What we need here is the seat between a camera and the upright plate on its left, 400 a year. It keeps propeller vibration out of the picture and holds the camera's tilt, which the pilot sets by hand.

The plate is 1.5 mm thick. Its window is an oval of 15.4 × 10.6 mm with 4.1 mm end radii, the long axis rising 30° toward the rear. On the inner face the solid rim round the window is in places only 0.8 mm wide; beyond it the face is recessed.

The plate's inner face lies 10.95 mm from the aircraft's centre plane, and the camera's side 10.0 mm. The camera has M2 side screws, whose place varies by about 2 mm fore and aft between makes. They should have a choice of two heights. A propeller passes 3.6 mm outside the plate. It must go in by hand from the inner side, in the wet too.

Damping and friction point to a soft elastomer, here TPU. The shape is a plain plug with a flange, 3 mm thick in all, so it is milled from sheet and needs no mould.

The gap between plate and camera is 0.95 mm. A 1.0 mm flange is squeezed by 0.05 mm, so the camera keeps the plug in its window. The flange reaches 1.6 mm past the window's edge and covers the 0.8 mm rim.

The neck is 0.05 mm oversize all round. It is 2 mm long, so it stands 0.5 mm out of the plate. The 0.4 mm lead-in lies within that end, and the full section grips the plate's whole thickness.

Two slots, 5.1 × 2.1 mm, one above and one below the centre, give the M2 screws 3 mm of travel. They slope 24° and are slightly arched. How well the tilt holds is to be tested.

The model, in FreeCAD:

```python
"""Left insert, from the centre of the plate's window: x runs to the tail, y up, and z (UP in the code) outward from the aircraft.

z = 0 is the plate's inner face. Below it lies the flange, on which the camera bears at z = -1; above it the neck, which plugs the window.
"""

import FreeCAD as App
import Part
from FreeCAD import Vector

OVAL_TILT = 30.0
OVAL_L, OVAL_W, OVAL_END_R = 15.4, 10.6, 4.1
FLANGE_T, FLANGE_RIM = 1.0, 1.6
NECK_L, NECK_LEAD = 2.0, 0.4
NECK_TIGHT = 0.05  # all round
CAMERA_SLOTS = [(0.7, 2.4), (-2.9, -2.3)]  # from the oval's centre
CAMERA_SLOT_L, CAMERA_SLOT_W, CAMERA_SLOT_TILT, CAMERA_SLOT_ARCH = 5.1, 2.1, -24.0, 0.15
UP = Vector(0, 0, 1)


def arc(start, middle, end):
    return Part.Arc(start, middle, end).toShape()


def four_arcs(a, b, joint):
    """An outline through (+-a, 0) and (0, +-b) whose arcs meet at joint and its mirror images."""
    edges = []
    for s in (1, -1):
        corner = joint * s
        edges.append(arc(Vector(corner.x, -corner.y, 0), Vector(s * a, 0, 0), corner))
        edges.append(arc(corner, Vector(0, s * b, 0), Vector(-corner.x, corner.y, 0)))
    return Part.Face(Part.Wire(edges))


def oval(grow=0.0):
    """The camera window: an oval of four tangent arcs."""
    a, b, end_r = OVAL_L / 2 + grow, OVAL_W / 2 + grow, OVAL_END_R + grow
    side_r = ((a - end_r) ** 2 + b ** 2 - end_r ** 2) / (2 * (b - end_r))
    joint = Vector(a - end_r, 0, 0) + Vector(a - end_r, side_r - b, 0).normalize() * end_r
    return four_arcs(a, b, joint).rotated(Vector(0, 0, 0), UP, OVAL_TILT)


def camera_slots():
    run = (CAMERA_SLOT_L - CAMERA_SLOT_W) / 2
    r = CAMERA_SLOT_W / 2
    arch_r = (run ** 2 + CAMERA_SLOT_ARCH ** 2) / (2 * CAMERA_SLOT_ARCH)
    # from the end of the arched centre line to the slot's outer side
    dx, dy = r * run / arch_r, r * (arch_r - CAMERA_SLOT_ARCH) / arch_r
    outer_left, outer_right = Vector(-run - dx, dy, 0), Vector(run + dx, dy, 0)
    inner_left, inner_right = Vector(-run + dx, -dy, 0), Vector(run - dx, -dy, 0)
    slot = Part.Face(Part.Wire([
        arc(outer_left, Vector(0, CAMERA_SLOT_ARCH + r, 0), outer_right),
        arc(outer_right, Vector(run + dy, -dx, 0), inner_right),
        arc(inner_right, Vector(0, CAMERA_SLOT_ARCH - r, 0), inner_left),
        arc(inner_left, Vector(-run - dy, -dx, 0), outer_left),
    ]))
    slot = slot.rotated(Vector(0, 0, 0), UP, CAMERA_SLOT_TILT)
    return [slot.translated(Vector(x, y, 0)) for x, y in CAMERA_SLOTS]


flange = oval(FLANGE_RIM).extrude(UP * -FLANGE_T)
neck = oval(NECK_TIGHT).extrude(UP * NECK_L)
neck = neck.makeChamfer(NECK_LEAD, [e for e in neck.Edges if e.CenterOfMass.z > NECK_L - 0.001])
result = flange.fuse(neck).removeSplitter()
for slot in camera_slots():
    result = result.cut(slot.translated(UP * -NECK_L).extrude(UP * (2 * NECK_L)))

Part.show(result)
```
